Needed: the driving gear on a robot's base motor, 400 a year.

Measure everything from the motor's mounting face, along its shaft.
- Shaft: 22 mm in diameter, ending at 55 mm, with a 26 mm shoulder at 6 mm. Its 6 mm key stands 2.5 mm proud. The shaft's end is threaded M6.
- Driven gear: 101 teeth of module 2 at 20°, from 39 to 59 mm, with its axis 124 mm away.
- A washer of 28 mm under an M6 screw holds the part against the shoulder. It must press on the part, not on the shaft's end, and its seat is at 60 mm.
- The housing is bored to 56 mm round the part.
- Torque is 6.4 N m continuous and 19 N m at peak, reversing, at up to 3,000 rpm, in grease.

With 124 mm between centres and 101 teeth opposite, this gear has 23 teeth. Its tips are at 50 mm, 3 mm inside the housing's bore.

The part fills the length from shoulder to washer, 54 mm, and so stands 5 mm past the shaft's end, where the washer can clamp it. The teeth take the last 22 mm and overlap the driven gear by 1 mm at each end. The rest is a plain hub of 40 mm, just under the 41 mm root, so the hob runs out freely.

At peak the contact stress is 190 × 2.5 × √(826/(20×46) × 5.39/4.39) = 500 MPa. Each tooth here meets the mesh 4.4 times as often as one on the driven gear. Case-hardened 16MnCr5 leaves ample margin. The bore is ground after hardening.

Over the keyway 6.2 mm of metal remains in the hub.

CAD program (CadQuery, mm):

```python
"""J1 pinion, the driving gear on the base motor. z = 0 is the hub's end on the shaft's shoulder, 6 mm from the motor's mounting face; +Z runs along the shaft to the washer."""

import math
import cadquery as cq

LEAD_IN = 0.5
KEY_RISE = 2.5
BACKLASH = 0.06

# motor
nose, shaft, key = 5, 22, 6

# stage
module, pinion, width = 2, 23, 20
depth, motor_depth, hub_d = 33, 92, 40


def polar(r, angle):
    return r * math.cos(math.radians(angle)), r * math.sin(math.radians(angle))


def cut_teeth(blank, module, teeth, z0, z1):
    """Involute teeth of 20 degrees, the first on +X."""
    pitch, pressure = module * teeth / 2, math.radians(20)
    base, root, tip = pitch * math.cos(pressure), pitch - 1.25 * module, pitch + module
    foot = max(base, root)
    middle = (foot + tip) / 2

    def point(r, tooth, side):
        roll = math.acos(base / max(r, base))
        half = (math.pi / 2 - BACKLASH) / teeth + math.tan(pressure) - pressure - math.tan(roll) + roll
        return polar(r, 360 * tooth / teeth + side * math.degrees(half))

    waste = (
        cq.Workplane("XY", origin=(0, 0, z0))
        .circle(module * (teeth / 2 + 3))
        .moveTo(*point(root, -1, 1))
    )
    for k in range(teeth):
        waste = (
            waste.lineTo(*point(root, k, -1))
            .lineTo(*point(foot, k, -1))
            .threePointArc(point(middle, k, -1), point(tip, k, -1))
            .lineTo(*point(tip, k, 1))
            .threePointArc(point(middle, k, 1), point(foot, k, 1))
            .lineTo(*point(root, k, 1))
        )
    return blank.cut(waste.close().extrude(z1 - z0))


length = motor_depth - depth + 1 - nose - 1
hub = length - width - 2
hub_r, tip_r, bore_r = hub_d / 2, module * (pinion + 2) / 2, shaft / 2

# A turned blank on z = 0, with a lead-in on each open edge
gear = (
    cq.Workplane("XZ")
    .polyline([
        (hub_r - LEAD_IN, 0),
        (hub_r, LEAD_IN),
        (hub_r, hub),
        (tip_r - LEAD_IN, hub),
        (tip_r, hub + LEAD_IN),
        (tip_r, length - LEAD_IN),
        (tip_r - LEAD_IN, length),
        (bore_r + LEAD_IN, length),
        (bore_r, length - LEAD_IN),
        (bore_r, LEAD_IN),
        (bore_r + LEAD_IN, 0),
    ])
    .close()
    .revolve(360, (0, 0, 0), (0, 1, 0))
)

# For a DIN 6885 key on +X
keyway_top = bore_r + KEY_RISE + 0.3
gear = gear.cut(cq.Workplane("XY").box(keyway_top, key, length, centered=(False, True, False)))

result = cut_teeth(gear, module, pinion, hub, length)
```
